- Job: carry a hand-tilted camera head under the nose of a toy aircraft, and stop it at level.
- Datum: the tilt axis; x along it, y to the tail, z up.
- Head: 19.2 mm wide at the axis, 7.2 mm radius behind it, with 4 mm pins standing out 3.2 mm each side. A rubber ring of 1 mm section on each pin needs a gap of 0.8 mm to give friction.
- The head's two stop tabs, 3 wide and 1.2 thick, lie at x ±6 and reach y 9.4 when level.
- Airframe: flat face at z 13.6, 1.7 mm screws at (±16, 11), a wall at y 12 that spans x ±12, with a notch 6.6 mm wide below z 5.3 for the head's flat cable. Its fingers, 1.3 mm thick, come down to z 2.1 over the pins.
- The head must also turn 90° down.
- Load: 10 N by hand, 12 mm ahead of the axis.
- 200,000 a year.

The head has to go in without springing the sides apart, because the ring gap sets the friction. So the bearings are slots open at the top: the head is lowered in, and the airframe's fingers close them. The slots are about 4.1 mm wide at the pins. The cheeks' inner faces stand 10.4 mm from the middle, which leaves the 0.8 mm for each ring.

I mould it in ABS, parted at its top face. One core then forms the slots, the hollow cheeks with their 1 mm walls, and the shelf. The cheeks widen upward from 15.5 to 18 mm and run into two screw ears.

A shelf across the back meets the stop tabs at level. 10 N at 12 mm puts 14 N on the two tabs. The shelf is 1.6 mm thick and spans 21 mm, so it bends at 15 to 20 MPa, under half of ABS's yield, and the turned head still clears it. At 1.1 mm, like the screw ears, it would bend at 33 to 42 MPa, close to yield, with no margin for a hand's push. It is the weak spot, and the first thing to test.

The model, in CadQuery:

```python
"""Camera cradle."""

from math import radians, tan
import cadquery as cq

wall = 1.1
draft = 1.0
body_screw_free = 1.9
plate_z = 29.3
keel_y = (-64, 49.5)
tilt_y, tilt_z = -76, 15.7
head_high = 14.4
drum_width = 19.2
camera_pin_d = 4
friction_gap = 0.8
cheek_outer, cheek_flare, cheek_r = 15.5, 18, 7
stop_thick = 1.2
shelf_thick = 1.6  # at the wall's 1.1, a hand's push would bring it close to yield
cradle_screws = [(16, -65), (-16, -65)]
cradle_half = 12.6


def lean(height, angle=draft):
    return abs(height) * tan(radians(angle))


def prism(x0, x1, y0, y1, z0, z1, angle=draft):
    """A block that has its full size at z0 and narrows toward z1 by the draft."""
    return (
        cq.Workplane("XY", origin=((x0 + x1) / 2, (y0 + y1) / 2, z0))
        .rect(x1 - x0, y1 - y0)
        .extrude(z1 - z0, taper=angle)
    )


def side_view(corners, r, x0, x1):
    """An outline of (y, z), extruded along X, with its lower corners rounded."""
    return (
        cq.Workplane("YZ", origin=(x0, 0, 0))
        .polyline(corners)
        .close()
        .extrude(x1 - x0)
        .edges("|X and <Z")
        .fillet(r)
    )


def pair(solid):
    """A feature and its mirror image."""
    return solid.mirror("YZ", union=True)


def cheek(inset=0.0):
    """The right cheek, about the tilt axis."""
    top, r, inner = plate_z - tilt_z, cheek_r - inset, drum_width / 2 + friction_gap
    side = side_view([(-r - 0.25, top), (-r + 0.1, -r), (r - 0.1, -r), (r + 0.25, top)], r - 0.15, 0, 25)
    front = (
        cq.Workplane("XZ")
        .polyline([
            (inner - lean(top, 0.6) + inset, top),
            (inner + lean(8, 0.6) + inset, -8),
            (cheek_outer - inset - 0.15, -8),
            (cheek_outer - inset, 4),
            (cheek_flare - inset, top),
        ])
        .close()
        .extrude(10, both=True)
    )
    return side.intersect(front)


def bearing_slot():
    r, top = camera_pin_d / 2 + 0.06, plate_z - tilt_z
    return side_view(
        [(-r - 0.25, top), (-r + 0.02, -r), (r - 0.02, -r), (r + 0.25, top)],
        r - 0.04, drum_width / 2, cheek_outer - 2,
    )


def bridge_room():
    """Above the shelf that stops the camera at level."""
    top, bottom = plate_z - tilt_z, -stop_thick / 2 - 0.02
    grow = lean(top - bottom, 0.6)
    half = drum_width / 2 + 1 + grow
    return prism(-half, half, head_high / 2 + 0.45 - grow, 14 + grow, top, bottom, 0.6)


def screw_ear(x, y):
    """The right ear under the plate, around the screw at (x, y)."""
    outer = (
        cq.Sketch()
        .polygon([
            (cradle_half + 0.4, cheek_r - 0.3),
            (cheek_flare, cheek_r - 0.3),
            (x + 2.4, y + 2.4),
            (cradle_half + 0.4, y + 2.4),
            (cradle_half + 0.4, cheek_r - 0.3),
        ])
        .vertices(">X")
        .fillet(2)
        .reset()
        .vertices("<X and >Y")
        .fillet(0.5)
        .reset()
    )
    ear = cq.Workplane("XY", origin=(0, 0, top)).placeSketch(outer).extrude(-wall, taper=draft)
    return ear.union(prism(cradle_half - 1, cradle_half + 2.4, cheek_r - 0.3, back, top, top - wall))


top, back = plate_z - tilt_z, keel_y[0] - tilt_y - 0.2
x, y = cradle_screws[0][0], cradle_screws[0][1] - tilt_y

shelf = prism(
    -cradle_half + 0.4, cradle_half - 0.4, cheek_r - 0.8, back, top, -stop_thick / 2 - shelf_thick, 0.6
).cut(prism(-drum_width / 2 - 1.05, drum_width / 2 + 1.05, 0, head_high / 2 + 0.5, -4, top, 0.6))

screw_holes = (
    cq.Workplane("XY", origin=(0, 0, top))
    .pushPoints([(x, y), (-x, y)])
    .circle(body_screw_free / 2)
    .extrude(-wall)
)

cradle = (
    pair(cheek())
    .union(shelf)
    .cut(bridge_room())
    .union(pair(screw_ear(x, y)))
    .cut(pair(cheek(1)))
    .cut(pair(bearing_slot()))
    .cut(screw_holes)
)

result = cradle
```
